Under a drone's belly hangs a plate with the cargo release. This housing covers the release's electronics and guides the box's handle into place as someone pushes the 2 kg box up.

Datum: the plate's underside, midway between its two M3 screw holes at x ±93. y points to the handle, depth is downward.
- Handle: card 2.1 mm thick at y 24, its top edge 6.1 deep, with V notches 20 wide and 8 deep at x ±55. It must end within 1 mm or so along x.
- Release block: starts at y 14.5, from x -26 to 7.
- Box roof: 83 deep.
- Inside: a 70 x 21 board, centred at x 36, screws 62 apart.
- A 12 mm push button and two 3 mm lamps, reachable and visible from the ends.
- A sensor at x 122, ear screws 20 apart, that sees the handle.
- Rain must run out. 50 a year.

Guiding and covering can be one piece if it is printed: a trough 200 x 27 x 48 mm, open toward the plate, with 2 mm walls. At 27 mm wide it passes the release block with 1 mm to spare.

Two forks grow from its side at x ±55. Each opens 21 mm wide at the bottom and narrows to a 4 mm slot, so the handle needs no aiming across. A wedge in each fork fits the handle's notch with 0.5 mm of play and centres the box lengthwise.

At the ends, lugs with brass inserts take the plate's screws, since threads in plastic would wear. The board stands on posts, 6 mm above the floor, out of any water. A spout with a 3 mm bore drains the floor.

One end wall holds the lamps, the other the button. Beyond the button a 5 mm thick shelf carries the sensor beside the handle.

PA12 is tough enough for careless loading, and powder printing needs neither draft nor a mould for 50 a year.

The model, in build123d:

```python
"""Release housing; z counts up from the underside of its floor, so the plate's underside lies at z = 48.

Only BELLY_Z, LEG_Z, BOX_Z, ROOF_Z and RELEASE_TOP count from the ground.
"""

import math
from build123d import *

PILOT = {2.2: 1.7, 2.9: 2.3}  # pilot holes for tapping screws
INSERT_D = 4
INSERT_L = 6
BELLY_Z = 374
BUTTON_HOLE = 12.2
PLATE_T = 2
CLAMP = (33, 40, 16)
LEG_Z = BELLY_Z - PLATE_T - CLAMP[2] / 2
BOX = (410, 320, 197)
BOX_Z = 60
ROOF_Z = BOX_Z + BOX[2]
HANDLE_H = 77
GUIDE_NOTCH_X, GUIDE_NOTCH = 55, (20, 8)  # two V notches in the handle's edge centre the box along x
RELEASE_PLATE_T = 1.9
RELEASE_STANDOFF = 14
RELEASE_TOP = LEG_Z - CLAMP[2] / 2 - RELEASE_STANDOFF - RELEASE_PLATE_T
HOUSING, HOUSING_Y, HOUSING_WALL, HOUSING_SCREW_X = (200, 27, 48), -24, 2, 93
LAMPS_AT, CARGO_BUTTON_Z = ((6, 13), (0, 35)), 22  # y and z of the red and the white lamp
SPOUT_X, SPOUT_D, SPOUT_H, SPOUT_BORE = -36, 14, 9, 3
SHELF = (48, 22, 5)
SHELF_TIP = 8
SHELF_Z = 4
BOX_SENSOR_X = 122
BOX_SENSOR_EARS = 10
FORK_W, FORK_GAP, FORK_JAW, FORK_THROAT_Z, FORK_MOUTH, FORK_PLAY = 10, 4, 3, 17, (21, 2), 0.5  # two flared forks lead the handle in
CARGO_BOARD_X = 36
CARGO_BOARD_SCREW_X = 31
CARGO_BOARD_Z = 8
DOWN = (Align.CENTER, Align.CENTER, Align.MAX)


def aim(point, way):
    """A place whose z axis points along way."""
    return Plane(point, z_dir=way).location


def turned(profile, axis=Axis.X):
    """A solid of revolution from (along the axis, diameter) corners."""
    with BuildPart() as solid:
        with BuildSketch(Plane.XY if axis == Axis.X else Plane.XZ):
            Polygon(*[(s, d / 2) if axis == Axis.X else (d / 2, s) for s, d in profile], align=None)
        revolve(axis=axis)
    return solid.part


def insert_holes(places):
    """Blind holes for heat-set inserts, each along its place's -z."""
    with BuildPart() as holes:
        with Locations(*[place * Pos(0, 0, 1) for place in places]):
            Cylinder(INSERT_D / 2, INSERT_L + 2, align=DOWN)
    return holes.part


HOUSING_SCREWS = [(x, HOUSING_Y) for x in (-HOUSING_SCREW_X, HOUSING_SCREW_X)]


def handle_fork():
    """Two flared jaws and a wedge between them, in the housing's coordinates; the box's handle is pushed up into it."""
    wall, middle, top = HOUSING[1] / 2 - HOUSING_WALL / 2, -HOUSING_Y, HOUSING[2]
    edge, (mouth, mouth_z), jaw = ROOF_Z + HANDLE_H + FORK_PLAY - (RELEASE_TOP - top), FORK_MOUTH, middle + FORK_GAP / 2
    with BuildPart() as fork:
        with BuildSketch(Plane.YZ):
            Polygon((wall, mouth_z), (middle - mouth / 2, mouth_z), (middle - FORK_GAP / 2, FORK_THROAT_Z), (middle - FORK_GAP / 2, top), (wall, top), align=None)
            Polygon(
                (middle + mouth / 2, mouth_z), (middle + mouth / 2 + FORK_JAW, mouth_z), (jaw + FORK_JAW, FORK_THROAT_Z), (jaw + FORK_JAW, top), (jaw, top), (jaw, FORK_THROAT_Z),
                align=None,
            )
        extrude(amount=FORK_W / 2, both=True)
        with BuildSketch(Plane.XZ.offset(-wall)):
            half = GUIDE_NOTCH[0] / 2
            Polygon((0, edge - GUIDE_NOTCH[1]), (half, edge), (half, top), (-half, top), (-half, edge), align=None)
        extrude(amount=wall - jaw - FORK_JAW)
    return fork.part


BOX_SENSOR_SCREWS = [(BOX_SENSOR_X + x, 0) for x in (-BOX_SENSOR_EARS, BOX_SENSOR_EARS)]

length, width, height = HOUSING
with BuildPart() as housing:
    with BuildSketch():
        RectangleRounded(length, width, 2.5)
    extrude(amount=height)
    with BuildSketch(Plane.XY.offset(HOUSING_WALL)):
        RectangleRounded(length - 2 * HOUSING_WALL, width - 2 * HOUSING_WALL, 1)
    extrude(amount=height, mode=Mode.SUBTRACT)
    with Locations(*[(math.copysign(length / 2 - 6.5, x), 0, height) for x, _ in HOUSING_SCREWS]):  # screw lugs
        Box(11, 10, 10, align=DOWN)
    add(insert_holes([Pos(x, 0, height) for x, _ in HOUSING_SCREWS]), mode=Mode.SUBTRACT)
    with Locations(*[(CARGO_BOARD_X + way * CARGO_BOARD_SCREW_X, 0, CARGO_BOARD_Z) for way in (-1, 1)]):
        Cylinder(3, CARGO_BOARD_Z - 1, align=DOWN)
        Hole(PILOT[2.2] / 2, CARGO_BOARD_Z - HOUSING_WALL)
    with Locations((-GUIDE_NOTCH_X, 0), (GUIDE_NOTCH_X, 0)):
        add(handle_fork())
    with Locations((SPOUT_X, 0)):  # drain
        add(turned([(0, 0), (0, SPOUT_D), (2 - SPOUT_H, SPOUT_D), (-SPOUT_H, SPOUT_D - 4), (-SPOUT_H, 0)], Axis.Z))
        Cylinder(SPOUT_BORE / 2, 2 * SPOUT_H, mode=Mode.SUBTRACT)
    with BuildSketch(Plane.XY.offset(SHELF_Z)) as shelf:  # for the sensor that sees the box's handle
        half = [(length / 2, -SHELF[1] / 2), (BOX_SENSOR_X, -SHELF[1] / 2), (length / 2 + SHELF[0], -SHELF_TIP / 2)]
        Polygon(*half, *[(x, -y) for x, y in half[::-1]], align=None)
        fillet(shelf.vertices().group_by(Axis.X)[-1], 3)
        with Locations(*BOX_SENSOR_SCREWS):
            Circle(PILOT[2.2] / 2, mode=Mode.SUBTRACT)
    extrude(amount=SHELF[2])
    with Locations(*[aim((-length / 2, y, z), (-1, 0, 0)) for y, z in LAMPS_AT]):
        Hole(3.1 / 2, HOUSING_WALL)
    with Locations(aim((length / 2, 0, CARGO_BUTTON_Z), (1, 0, 0))):
        Hole(BUTTON_HOLE / 2, HOUSING_WALL)

result = housing.part
```
